In a robot's wheel drive this double gear passes torque to the output gear, turning at about 310 rpm on a fixed 2 mm steel pin. The output gear has 46 teeth (module 0.7, 20°, shift −0.3) and the driving pinion 12 teeth (shift +0.3); each lies 20.3 mm away, and each mesh must reduce 3.83:1. Measured along the pin from the lower thrust face, the upper one is at 9.8 mm, the driving pinion spans −0.9 to 4.6 mm and the output gear 5.1 to 10.1 mm. A jammed wheel puts 1 N·m on the output gear. The case is closed and gets no service; 600,000 pieces a year, two per robot.

At a jam the output mesh carries 1 N·m / 16.1 mm = 62 N. Over 4.5 mm of shared face, with a form factor of 0.3, the tooth root sees 62/(4.5 × 0.7 × 0.3) = 66 MPa. That is the limit of acetal, so I choose hardened sintered steel.

Both gears stack along one axis without undercuts, so a press forms the teeth directly. At 600,000 a year that avoids gear cutting. Oil in the pores lubricates the 2.1 mm bore on its pin, since the case gets no service.

The wheel has 46 teeth and is 4 mm thick, which keeps it 1 mm below the output gear. The pinion has 12 teeth and is 5.5 mm long. Its +0.3 shift avoids undercut roots; the wheel's −0.3 keeps the centre distance.

The model, in CadQuery:

```python
"""Steel cluster."""

import math
import cadquery as cq


def polar(radius, angle):
    return radius * math.cos(math.radians(angle)), radius * math.sin(math.radians(angle))


def rise(run, angle):
    return run * math.tan(math.radians(angle))


PRESSURE_ANGLE, BACKLASH, SHIFT, PINION = 20, 0.1, 0.3, 12
COARSE = dict(module=0.7, teeth=46, wheel=4, pinion=5.5)
GEAR_PIN = 2


def teeth(module, count, shift=0.0):
    """Involute spur gear with a tooth on +X."""
    pitch = module * count / 2
    base, tip, root = pitch * math.cos(math.radians(PRESSURE_ANGLE)), pitch + module * (1 + shift), pitch - module * (1.25 - shift)
    involute = lambda r: math.tan(math.acos(base / r)) - math.acos(base / r)
    thick = module * (math.pi / 2 + 2 * rise(shift, PRESSURE_ANGLE)) - BACKLASH / 2
    half = lambda r: math.degrees(thick / 2 / pitch + involute(pitch) - involute(max(r, base)))
    radii = (root, (root + tip) / 2, tip)
    outline = cq.Workplane("XY")
    for k in range(count):
        up, down = ([polar(r, 360 * k / count + way * half(r)) for r in radii] for way in (-1, 1))
        outline = outline.lineTo(*up[0]) if k else outline.moveTo(*up[0])
        outline = outline.threePointArc(up[1], up[2]).lineTo(*down[2]).threePointArc(down[1], down[0])
    return outline.close()


wheel = teeth(COARSE["module"], COARSE["teeth"], -SHIFT).extrude(COARSE["wheel"])
pinion = teeth(COARSE["module"], PINION, SHIFT).extrude(COARSE["wheel"] + COARSE["pinion"])

result = (
    wheel.union(pinion)
    .faces(">Z")
    .workplane(origin=(0, 0, 0))
    .hole(GEAR_PIN + 0.1)
)
```
